Above each hip of our running humanoid, a gap shows between the waist deck and the moving hip drive. Close the left one from the side, without touching the drive. Datum: hip pitch axis and middle plane; x forward, y left, z up.

- Waist deck: side face at y = 114, from z = 210 to 222, with M3 threads at x = -35 and 22, z = 216.
- Hip drive: rolls about a fore-and-aft axis at y = 78, z = 150. Its upper part sweeps a radius of 60 mm. At the full 35° outward the cradle's edge rises to z = 150 at y = 151.

The part sees only its own weight at 3 g and the odd knock. It must come off without disturbing the deck. Twenty a year.

The drive's sweep gives the shape: a flap that starts on the deck's side and bends out and down round the roll axis. Its inner face stays more than 60 mm from that axis. At the lower edge it lies at y = 156.7, about 5.5 mm outside the cradle at full roll.

The flap is 2.5 mm thick, enough for its own weight. At the deck it thickens to about 5 mm, so the M3 heads can sink in by 2.4 of their 3 mm and still clamp 2.5 mm of nylon; they stand about 0.6 mm proud. Two screws from outside hold it, and nothing else has to come off.

It widens towards the bottom to cover more of the drive, and 22 mm radii round off the lower corners, where a knock would catch. Printed PA12 with paint needs no tooling, and the right-hand one prints from the mirrored file.

The model, in build123d:

```python
"""Pelvis skirt left."""

import math
from dataclasses import dataclass
from build123d import *

X, Y, Z = Vector(1, 0, 0), Vector(0, 1, 0), Vector(0, 0, 1)


def at(origin, z=Z, x=None):
    """A place with its axis along z."""
    return Plane(origin=origin, x_dir=x, z_dir=z).location


@dataclass(eq=False)
class Screws:
    """A set of like screws. Places lie on the joint face and point to the head; grip is what lies under the head."""
    d: float
    length: float
    grip: float
    places: list
    sunk: float = 0
    standard: str = "ISO4762"


LEFT, RIGHT = 1, -1
CLEARANCE = {2.5: 2.9, 3: 3.4, 4: 4.5, 5: 5.5, 6: 6.6, 8: 8.4}
COUNTERBORE = {3: 6.2, 4: 8, 5: 9.5, 6: 11}
DECK_Z = (210, 222)
SKIRT_PROFILE = [(114, 222, 0), (118, 222, 1.5), (120, 208, 3), (142, 190, 14), (159, 152, 0), (156.7, 151, 0), (140, 188.4, 12), (114, 209.6, 0)]
SKIRT_SIDE = [(-66, 230, 0), (-76, 150, 22), (68, 150, 22), (54, 230, 0)]
SKIRT_SCREWS = Screws(3, 8, 2.5, [at((x, SKIRT_PROFILE[0][0], sum(DECK_Z) / 2), Y) for x in (-35, 22)], 6)


def rounded(corners):
    """A face from corners (u, v, radius)."""
    points, edges, ends = [Vector(u, v) for u, v, _ in corners], [], []
    for k, (point, (_, _, radius)) in enumerate(zip(points, corners)):
        back, on = (points[k - 1] - point).normalized(), (points[(k + 1) % len(points)] - point).normalized()
        half = math.radians(back.get_angle(on)) / 2
        ends.append((point + back * (radius / math.tan(half)), point + on * (radius / math.tan(half))))
        if radius:
            crown = point + (back + on).normalized() * (radius / math.sin(half) - radius)
            edges.append(Edge.make_three_point_arc(ends[-1][0], crown, ends[-1][1]))
    edges += [Edge.make_line(ends[k - 1][1], ends[k][0]) for k in range(len(ends)) if (ends[k - 1][1] - ends[k][0]).length > 1e-6]
    return Face(Wire(edges))


def pad(axis, face, start, end, mode=Mode.ADD):
    """Extrudes a sketch between two stations of an axis. Sketches are (y, z) along x, (x, z) along y and (x, y) along z."""
    plane, way = {"x": (Plane.YZ, X), "y": (Plane.XZ, Y), "z": (Plane.XY, Z)}[axis]
    extrude(face.moved(Pos(way * min(start, end)) * plane.location), abs(end - start), dir=way, mode=mode)


def plug(places, d, start, end, mode=Mode.ADD):
    """A cylinder between two stations of each place's axis."""
    with Locations(*[p * Pos(0, 0, (start + end) / 2) for p in places]):
        Cylinder(d / 2, abs(end - start), mode=mode)


def holes(places, d, start, end):
    plug(places, d, start, end, Mode.SUBTRACT)


def clearance_holes(screws, frames=(Pos(),)):
    places = [f * p for f in frames for p in screws.places]
    holes(places, CLEARANCE[screws.d], 0, screws.grip)
    if screws.sunk:
        holes(places, COUNTERBORE[screws.d], screws.grip, screws.grip + screws.sunk)


def handed(side):
    if side == RIGHT:
        mirror(about=Plane.XZ, mode=Mode.REPLACE)


side = LEFT

with BuildPart() as skirt:
    pad("x", rounded(SKIRT_PROFILE), -100, 100)
    pad("y", rounded(SKIRT_SIDE), 0, 200, Mode.INTERSECT)
    clearance_holes(SKIRT_SCREWS)
    handed(side)

result = skirt.part
```
